A powered walking suit carries its winches, battery and electronics on the wearer's back. This part encloses them behind and above. Datum: middle of the waist at the belt pad's lower edge; x backward, y to the right, z up, in mm.

Requirements:
- Close against a film whose rear face is at x 109, round a carrier plate of half width 121.
- Meet the base at z 40, flush with its outline: back x 231.5, half width 124, corners R66.
- Clear two motors of 40 diameter at x 145, y ±29, up to z 194; a battery bay back to x 205, up to z 169; its leads back to x 193, up to z 214; boards and wiring back to x 173, up to z 189, and from there back to x 165, up to z 294.
- Stay inside the cloth: x 235 up to z 208, from there leaning forward at 35°.
- Six fixing blocks sit inside the side walls at z 62, 192 and 294.
- Take a snap-in switch, 19 × 12.7, in the left wall at x 129, z 233, and an M8 socket on top at x 128, y −66.
- Keep out drips from above. Make 150 a year.

This is a large, thin, open shell with no undercuts, so it is vacuum-formed in ABS over a raised tool and trimmed. The sheet starts thicker than the 1.6 mm wall, since it stretches. One tool serves the whole run.

The sheet comes off backward, so sides and top have 3° of draft. Vertical corners run from R68 down to R37, and the top edge is rounded at 12 mm, which keeps the sheet from thinning at sharp corners. Depth stays near 120 mm past motors and battery, then falls to 40 mm at the top, to follow the leaning cloth.

The rim is trimmed at x 109.2, 0.2 mm short of the film. Holes are cut after forming: 8.3 mm for the socket, and 19.6 × 13.1 mm for the switch, with 2 mm corner reliefs, since a router can't leave square corners. There are no vents, because every one up here would let drips in. With a plain rocker, the switch's hole would too: such a switch isn't sealed, and its flange of 21 × 15 mm covers the reliefs by only 0.3 mm, which the switch's play of 0.3 mm to each side can use up. So a sealed rocker (IP65) of the same size, 19 × 12.7 mm behind a flange of 21 × 15 mm, is asked of the switch's designer. Its flange is bedded in neutral-cure silicone, which also fills the reliefs.

CAD program (build123d, mm):

```python
"""Pack cover."""

import math
from build123d import *

CARRIER_X = 109
CARRIER_T = 2.5
PACK_WALL = 1.6
PACK_SEAM = 40
PACK_DRAFT = 3
PACK_ROWS = ((PACK_SEAM, 120, 124, 66), (85, 122, 125, 68), (130, 123, 125, 68), (175, 121, 124, 68), (215, 110, 122, 66),
             (255, 87, 117, 60), (290, 63, 109, 52), (322, 40, 97, 37))
TRIM_GAP = 0.2
SWITCH_X, SWITCH_Z, SWITCH_HOLE = 129, 233, (19.6, 13.1)
HAND_SOCKET_X = 128
HAND_SOCKET_Y = -66
SOCKET_HOLE = 8.3
UP = (Align.CENTER, Align.CENTER, Align.MIN)


def sin(degrees):
    return math.sin(math.radians(degrees))


def cos(degrees):
    return math.cos(math.radians(degrees))


def spot(place, x=0, y=0, z=0):
    """A point given in a place's own coordinates."""
    return (Location(place) * Pos(x, y, z)).position


def frame(origin, x_dir, z_dir):
    z = Vector(z_dir).normalized()
    return Plane(Vector(origin), Vector(x_dir) - z * z.dot(Vector(x_dir)), z).location


def block(place, xs, ys, zs, radius=0, mode=Mode.ADD):
    """A block between the given limits, its upright edges rounded."""
    with BuildPart() as part:
        with BuildSketch(Plane.XY.offset(zs[0])):
            with Locations((sum(xs) / 2, sum(ys) / 2)):
                RectangleRounded(xs[1] - xs[0], ys[1] - ys[0], radius) if radius else Rectangle(xs[1] - xs[0], ys[1] - ys[0])
        extrude(amount=zs[1] - zs[0])
    return add(place * part.part, mode=mode)


def peg(places, d, zs, mode=Mode.ADD):
    """A round boss or hole along each place's z."""
    with Locations(*[place * Pos(0, 0, zs[0]) for place in (places if isinstance(places, list) else [places])]):
        Cylinder(d / 2, zs[1] - zs[0], align=UP, mode=mode)


def both(size):
    return -size / 2, size / 2


def pack_outline(z, depth, half, radius, inset=0):
    """A level section of the pack. It starts ahead of the carrier, and its sides have draft."""
    corners = [(x, half - inset - x * sin(PACK_DRAFT) / cos(PACK_DRAFT)) for x in (-30, CARRIER_T + depth - inset)]
    with BuildSketch(Pos(CARRIER_X, 0, z)) as outline:
        Polygon(*[(x, -y) for x, y in corners], *corners[::-1], align=None)
        fillet(outline.vertices().group_by(Axis.X)[-1], radius - inset)
    return outline.sketch


PACK_TOP = Pos(CARRIER_X, 0, PACK_ROWS[-1][0] - 2) * Rot(0, PACK_DRAFT, 0)


def pack_dome(inset):
    """The cover's shape, less a wall; where the back slopes, the wall is wider in a level section."""
    with BuildPart() as part:
        loft([pack_outline(z, depth - inset * max(0, z - 175) / 550, half, radius, inset) for z, depth, half, radius in PACK_ROWS])
        split(bisect_by=Plane(PACK_TOP).offset(-inset), keep=Keep.BOTTOM)
        fillet(part.faces().sort_by(Axis.Z)[-1].edges().filter_by(lambda edge: edge.center().X > CARRIER_X - 25), 12 - inset)
    return part.part


PACK_ROOM = pack_dome(PACK_WALL)


def on_wall(x, z):
    """The point on the inside of the cover's left wall, and the way out there."""
    return min(PACK_ROOM.find_intersection_points(Axis((x, 0, z), (0, 1, 0))), key=lambda hit: hit[0].Y)


SWITCH_SPOT, SWITCH_OUT = on_wall(SWITCH_X, SWITCH_Z)
SWITCH_AT = frame(SWITCH_SPOT, (0, 0, 1), SWITCH_OUT) * Pos(0, 0, PACK_WALL)
SWITCH_CUT = frame(spot(SWITCH_AT, 0, 0, -PACK_WALL / 2), (0, 0, 1), (0, -1, 0))
SWITCH_CORNERS = [(x, y) for x in both(SWITCH_HOLE[0] - 1.2) for y in both(SWITCH_HOLE[1] - 1.2)]
HAND_SOCKET_AT = PACK_TOP * Pos(HAND_SOCKET_X - CARRIER_X, HAND_SOCKET_Y, 0) * Rot(180, 0, 0)

with BuildPart() as part:
    add(pack_dome(0))
    add(PACK_ROOM, mode=Mode.SUBTRACT)
    split(bisect_by=Plane.YZ.offset(CARRIER_X + TRIM_GAP))
    block(SWITCH_CUT, both(SWITCH_HOLE[0]), both(SWITCH_HOLE[1]), (-5, 5), mode=Mode.SUBTRACT)
    peg([SWITCH_CUT * Pos(*corner) for corner in SWITCH_CORNERS], 2, (-5, 5), Mode.SUBTRACT)  # corner reliefs, filled by the silicone under the switch's flange
    peg(HAND_SOCKET_AT, SOCKET_HOLE, (-1, 3), Mode.SUBTRACT)

result = part.part
```
